Between the beam of a picking robot and the camera hood at its tip there is a gap to close, 34 mm long. Please design the piece that does it; we need 30 a year.

Datum is the underside of the beam's covers, at their front end, on the centre plane. The covers are 80 mm wide and 107 high there. The hood begins 34 mm ahead. It is 132 mm wide at its bottom, 6 mm below the datum, and about 180 at its top, 113 mm above.

A sheet bracket runs through from beam to hood, 60 mm wide, from 7 to 26 mm above the datum. It has M4 threads at ±9 mm, 19 mm ahead, that can be reached from below. Camera cables pass above it. The crop drips on all this and leaves brush past.

The collar has to grow from 84 mm to about 180 mm wide within 33.5 mm, with sides that lean as well. That is awkward in sheet and easy in sintered PA12, which needs no tool for 30 pieces. Walls are 2.5 mm, painted.

The front is open to the hood. The rear has a wall with a 72 x 100 mm window for the bracket and the cables; the rim that remains stiffens the thin shell. It stands 0.4 mm off the beam's covers and 2 mm proud of them at each side, and the edges that run forward along its top and bottom are rounded to 6 mm so that leaves slide by.

Two 10 mm posts rise from the floor to the bracket's underside. The M4 screws go up through them, so nothing pierces the top where water lands. Left open, the joints at its two ends would let water in above the cables and cameras: the top falls 1.5 mm toward the hood and leads water into the joint there, and drips find the 0.4 mm gap at the covers. So both are closed with neutral-cure silicone, over the top and down the sides; the bottom stays open so that water can leave. At the hood a thin bead goes on the collar's front edge before the hood is pushed on. The covers come on from the sides and would wipe a bead away, so there it is laid afterwards, in the step where the collar stands proud of them. Whoever takes off the hood or a cover cuts the bead and lays a new one. A fine groove along the middle is for looks only.

CAD program (CadQuery, mm):

```python
"""Hood collar. The brief's datum lies at y = -147, z = 13; ahead is -y, and z points up."""

import math
import cadquery as cq

MIDDLE_SEAM = 0.8
LINK_R = 40
SKIN = 2.5
LUG_Z = 23
COLLAR_SCREWS = [(-9, -166), (9, -166)]
CANTILEVER = [(166, 0), (166, 90), (-147, 122), (-147, 13), (-14, 13), (18, 0)]  # y, z of the cover's side; its finished top is 2 lower at the front end
HOOD_Z0, HOOD_Z1, HOOD_X, HOOD_LEAN, HOOD_FRONT, HOOD_WINDOW = 7, 124, 66, 12, -323, (-305, -181)
BRACKET_T = 3
CLEAR = {2: 2.4, 2.2: 2.5, 2.5: 2.9, 2.9: 3.3, 3: 3.4, 4: 4.5, 5: 5.5, 6: 6.6, 8: 9, 10: 11}


def sin(a):
    return math.sin(math.radians(a))


def cos(a):
    return math.cos(math.radians(a))


def tan(a):
    return math.tan(math.radians(a))


def span(x0, x1, y0, y1, z0, z1):
    return cq.Workplane("XY").box(x1 - x0, y1 - y0, z1 - z0, centered=False).translate((x0, y0, z0))


def disc(d, z0, z1, at):
    return cq.Workplane("XY", origin=(0, 0, z0)).pushPoints(at).circle(d / 2).extrude(z1 - z0)


def hood_body(inset):
    rows, rear = [], CANTILEVER[2][0] - 0.4 - inset
    for z in (HOOD_Z0 + inset, HOOD_Z1 + 10):
        x, lean = HOOD_X - inset / cos(HOOD_LEAN) + (z - HOOD_Z0) * tan(HOOD_LEAN), 4 * (HOOD_Z1 - z) / (HOOD_Z1 - HOOD_Z0)
        y0, y1 = HOOD_WINDOW[0] + inset, HOOD_WINDOW[1] - inset / 2
        row = (
            cq.Workplane("XY", origin=(0, 0, z))
            .moveTo(-x, y0)
            .threePointArc((0, HOOD_FRONT + lean + inset), (x, y0))
            .lineTo(x, y1)
            .lineTo(LINK_R + 2 - inset / 3, rear)
            .lineTo(inset / 3 - LINK_R - 2, rear)
            .lineTo(-x, y1)
            .close()
        )
        rows.append(row.val())
    crown, fall = 1200, 2.5
    axis = cq.Plane(
        origin=(0, HOOD_WINDOW[1], HOOD_Z1 + 2 - crown),
        xDir=(0, sin(fall), -cos(fall)),
        normal=(0, -cos(fall), -sin(fall)),
    )
    roof = cq.Workplane(axis).workplane(offset=-250).circle(crown - inset).extrude(500)
    return (
        cq.Workplane(obj=cq.Solid.makeLoft(rows, True))
        .intersect(roof)
        .edges()
        .filter(lambda e: e.Center().y < rear - 0.5)
        .fillet(6 - inset)
    )


def hood_seam():
    """The line down the middle, which carries on the joint between the beam's two covers."""
    return span(-MIDDLE_SEAM / 2, MIDDLE_SEAM / 2, HOOD_FRONT - 10, 0, 0, HOOD_Z1 + 10).cut(hood_body(MIDDLE_SEAM))


def hood_part(y0, y1, screws):
    return (
        hood_body(0)
        .cut(hood_seam())
        .cut(hood_body(SKIN))
        .intersect(span(-120, 120, y0, y1, 0, 140))
        .union(disc(10, HOOD_Z0 + 1, LUG_Z - BRACKET_T, screws))
        .cut(disc(CLEAR[4], 0, LUG_Z, screws))
    )


opening = (
    span(4 - LINK_R, LINK_R - 4, CANTILEVER[2][0] - 6, CANTILEVER[2][0], CANTILEVER[3][1] + 3, CANTILEVER[2][1] - 6)
    .edges("|Y")
    .fillet(5)
)
collar = hood_part(HOOD_WINDOW[1] + 0.1, 0, COLLAR_SCREWS).cut(opening)  # both ends are sealed with silicone at top and sides, and open at the bottom

result = collar
```
